A laboratory refrigerator's cabinet is two thin steel skins with rigid foam between them. This panel closes the outer skin at the rear, and the foam goes in through it. Heights are from the floor, widths from the centreline.
- It lies on four flanges in one plane: at each side from 275 to 297 mm out, at the top from 1,506 to 1,530 mm high, at the bottom from 197 to 213 mm high.
- The cabinet lies on its front while it is foamed, so this panel is uppermost.
- The foam nozzle, and later a bought plug, need a 30 mm hole.
- Air must escape from the far ends of the cavity, with little loss of foam.
- Once set, the foam bonds to the panel and stiffens it.
- Indoors, wiped now and then. 3,000 a year.

Foam backs the whole panel, so it needs no folds or ribs of its own. It is a flat laser-cut blank of 0.6 mm steel, powder-coated after it is spot-welded to the flanges.

It measures 590 × 1,332 mm. That stops 2 mm short of the cabinet's sides and 1 mm short of its top, and still laps the flanges by 20 mm at the sides, 23 at the top and 16 at the bottom, enough for a row of welds.

The 30 mm filling hole is on the centreline, 860 mm up, within 3 mm of mid-height, so the foam has about equally far to run both ways. Air collects under this panel, since it is uppermost. Six 2 mm vents let it out: 262 mm to each side, at 235, 860 and 1,485 mm. They lie just inside the side flanges, four of them near the corners, where the foam arrives last, and are small enough to clog as it does.

CAD program (OpenSCAD, mm):

```openscad
// Back.

$fn = 96;

WIDTH = 594;
DEPTH = 565;
SKIN = 0.6;
SIDE = WIDTH / 2;
BACK_Y = DEPTH - SKIN;
ROOF_Z = 1530;
BAY_Z = 197;
FILL_AT = [0, DEPTH, 860];  // the cabinet is foamed face down through this port
FILL_D = 30;
FOAM_VENTS = [for (s = [-1, 1], k = [-1, 0, 1]) [s * 262, DEPTH, FILL_AT.z + 625 * k]];

// A box between two limits on each axis.
module slab(xs, ys, zs) {
    translate([xs[0], ys[0], zs[0]])
        cube([xs[1] - xs[0], ys[1] - ys[0], zs[1] - zs[0]]);
}

// Holes along y through whatever lies within reach of each place.
module pierce(places, d, reach = 5) {
    for (p = places)
        translate(p)
            rotate([90, 0, 0])
                cylinder(d = d, h = 2 * reach, center = true);
}

difference() {
    slab([2 - SIDE, SIDE - 2], [BACK_Y, DEPTH], [BAY_Z, ROOF_Z - 1]);
    pierce([FILL_AT], FILL_D);
    pierce(FOAM_VENTS, 2);
}
```
